The pylon is the forearm's bone: it hangs the wrist under the elbow's bearing block, with both motors inside.

Depths run down from the block's face. Four M2.5 threads lie there at x = ±17.5, y = ±7.3 (y to the back). Motors 28 mm across fill depths 0 to 19.2 and 20.8 to 40; their leads leave sideways at 9.7 and 30.3. The wrist's housing enters from below with a 28.96 mm spigot, 7 mm long, its shoulder at depth 47, and takes three radial M2 screws at 43.5, 120° apart, one of them at −x.

A board passes the front, its face 16.5 mm from the axis, down to 11.5. A second, 1 mm thick, sits at the back on 1 mm spacers, with M2 screws 4 mm long at 4.8 and 22.3. Their solder rows, at 9.7 and 30.3, need 10 by 4 mm of room behind. A cover's M2 screw enters the back at 38.

It bears 18 N m of fore-and-aft bending at the top. 20 a year.

Everything inside is round, so I start from 7075 tube: turned, then milled for the openings. The bore is 28.2 mm, 0.1 clear of the motors all round, and opens to 29 for the spigot. The outside is 33 mm.

Strength does not set that wall. The plain tube has 18,000 × 16.5 / 27,200 = 11 MPa at the top. The 2.4 mm are there for the rear board's M2 screws, which get five turns of thread: 4 − 1 − 1 = 2 mm, at 0.4 mm a turn.

A flange 2.6 mm thick carries the four screws and is trimmed to two ears, because only the sides need it. Each side has a window 13 by 28 mm, which lets out heat and motor leads. There it lies near the neutral axis of the bending and costs little stiffness.

The front is milled flat at 15.4 mm from the axis, down to depth 15, so the board clears it by 1.1 mm. Two slots, 10.4 by 4.4 mm, keep the solder joints off the metal.

The part in build123d (millimetres):

```python
"""Pylon. z runs up from the level of the elbow's hinge: the block's face, depth 0, is at z = -73."""

import math
from build123d import *

ELBOW_SEAT = -73
ROTATOR_SEAT = -113
LEAD_IN = 0.3
CLEAR = {2: 2.2, 2.5: 2.7, 3: 3.2}
LEAD_Z = 9.7
PYLON_SCREWS = [(x, y) for x in (-17.5, 17.5) for y in (-7.3, 7.3)]
DRIVER_HOLES = [(-25.5, 0), (-8, 0)]
PYLON_D = 33
PYLON_FLANGE = -75.6
PYLON_END = -120
RADIAL_ANGLES = (60, 180, 300)
PYLON_SCREW_Z = -3.5
CONE_SCREW_Z = -111
CUT, KEEP = Mode.SUBTRACT, Mode.INTERSECT
PLANES = {"X": (Plane.YZ, 1), "Y": (Plane.XZ, -1), "Z": (Plane.XY, 1)}


def on(axis, spot, level, way=1):
    """A place at that level of an axis, with its z along the axis (way = 1) or against it. Spots are (y, z), (x, z) or (x, y)."""
    plane, sign = PLANES[axis]
    return plane.location * Pos(*spot, sign * level) * Rot(0 if sign * way > 0 else 180, 0, 0)


def radial(angle, z, r=0):
    """A place on a radius, with its z pointing outward and its y up."""
    return Rot(0, 0, angle) * on("X", (0, z), r)


def outline(*corners):
    """A polygon; a corner's third number rounds it."""
    with BuildSketch(mode=Mode.PRIVATE) as sketch:
        points = [c[:2] for c in corners]
        turn = sum(a[0] * b[1] - a[1] * b[0] for a, b in zip(points, points[1:] + points[:1]))
        Polygon(*(points if turn > 0 else points[::-1]), align=None)
        for corner in corners:
            if len(corner) > 2:
                fillet(sketch.vertices().sort_by_distance((*corner[:2], 0))[0], corner[2])
    return sketch.sketch


def rect(u0, u1, v0, v1, r=0):
    return outline(*[(u, v, r) if r else (u, v) for u, v in ((u0, v0), (u1, v0), (u1, v1), (u0, v1))])


def wrap(*circles):
    """Tangents round circles (u, v, r), counter-clockwise; a negative radius is a hollow, 0 a corner."""
    tangents = []
    for (u, v, r), (p, q, s) in zip(circles, circles[1:] + circles[:1]):
        angle = math.atan2(q - v, p - u) - math.acos((r - s) / math.hypot(p - u, q - v))
        tangents.append((angle, (u + r * math.cos(angle), v + r * math.sin(angle)), (p + s * math.cos(angle), q + s * math.sin(angle))))
    with BuildSketch(mode=Mode.PRIVATE) as sketch:
        with BuildLine():
            for k, (angle, start, end) in enumerate(tangents):
                Line(start, end)
                if circles[k][2]:
                    before = tangents[k - 1]
                    TangentArc(before[2], start, tangent=(-math.sin(before[0]), math.cos(before[0])))
        make_face()
    return sketch.sketch


def prism(sketch, a, b, axis="Z", mode=Mode.ADD, at=Location()):
    plane, sign = PLANES[axis]
    base = Plane(at * plane.offset(sign * a).location)
    extrude(base * sketch, amount=abs(b - a), dir=base.z_dir * math.copysign(1, sign * (b - a)), mode=mode)


def broken(profile):
    """A turned profile (diameter, z, chamfer) as points (radius, z)."""
    points, corners = [], [Vector(p[0] / 2, p[1]) for p in profile]
    for k, (p, corner) in enumerate(zip(profile, corners)):
        near = (corners[k - 1], corners[(k + 1) % len(corners)])
        points += [corner + (other - corner).normalized() * p[2] for other in near] if len(p) > 2 else [corner]
    return [(p.X, p.Y) for p in points]


def turned(profile, places=(Location(),), mode=Mode.ADD):
    half = Plane.XZ * outline(*broken(profile))
    for place in places:
        revolve(place * half, Axis.Z.located(place), mode=mode)


def rod(d, a, b, spots=((0, 0),), axis="Z", mode=Mode.ADD, at=Location()):
    with Locations(*[at * on(axis, spot, (a + b) / 2) for spot in spots]):
        Cylinder(d / 2, abs(b - a), mode=mode)


def hole(d, a, b, spots=((0, 0),), axis="Z", at=Location()):
    rod(d, a, b, spots, axis, CUT, at)


def seat(d, mouth, end, spots=((0, 0),), axis="Z", at=Location(), lead=LEAD_IN):
    """A bore with a lead-in at its mouth."""
    deep = -abs(end - mouth)
    turned([(0, 0), (d + 2 * lead, 0), (d, -lead), (d, deep), (0, deep)], [at * on(axis, s, mouth, 1 if mouth > end else -1) for s in spots], CUT)


def sunk(size, mouth, end, spots=((0, 0),), axis="Z", at=Location(), above=0):
    """A clearance hole with the countersink of ISO 10642, cleared for so far above the head."""
    head = round(2.24 * size + 0.04, 1)
    seat(CLEAR[size], mouth, end, spots, axis, at, (head - CLEAR[size]) / 2)
    if above:
        hole(head, mouth, mouth + math.copysign(above, mouth - end), spots, axis, at)


PYLON = [(28.2, ELBOW_SEAT, LEAD_IN), (46, ELBOW_SEAT), (46, PYLON_FLANGE), (PYLON_D, PYLON_FLANGE), (PYLON_D, PYLON_END, 0.5), (29, PYLON_END, LEAD_IN),
         (29, ROTATOR_SEAT + 0.2), (28.2, ROTATOR_SEAT + 0.2)]

with BuildPart() as part:
    turned(PYLON)
    prism(wrap((*PYLON_SCREWS[2], 3), (*PYLON_SCREWS[3], 3), (0, 0, PYLON_D / 2 + 0.3), (*PYLON_SCREWS[1], 3), (*PYLON_SCREWS[0], 3), (0, 0, PYLON_D / 2 + 0.3)), PYLON_END, 0, mode=KEEP)
    hole(CLEAR[2.5], PYLON_FLANGE, ELBOW_SEAT, PYLON_SCREWS)
    prism(rect(-6.5, 6.5, -107, -79, 4), -30, 30, "X", CUT)           # windows for cooling and the motor leads
    prism(rect(-20, 20, -88, -70), -30, -15.4, "Y", CUT)              # flat under the front board
    for side, z in ((-1, ELBOW_SEAT - LEAD_Z), (1, ROTATOR_SEAT + LEAD_Z)):
        prism(rect(-5.2, 5.2, z - 2.2, z + 2.2, 2.1), 0, side * 30, "Y", CUT)       # room under the boards' solder joints
    hole(2, 0, 30, [(0, ROTATOR_SEAT + LEAD_Z - x) for x, y in DRIVER_HOLES] + [(0, CONE_SCREW_Z)], "Y")
    for angle in RADIAL_ANGLES:
        sunk(2, PYLON_D / 2, 12, at=radial(angle, ROTATOR_SEAT + PYLON_SCREW_Z))

result = part.part
```
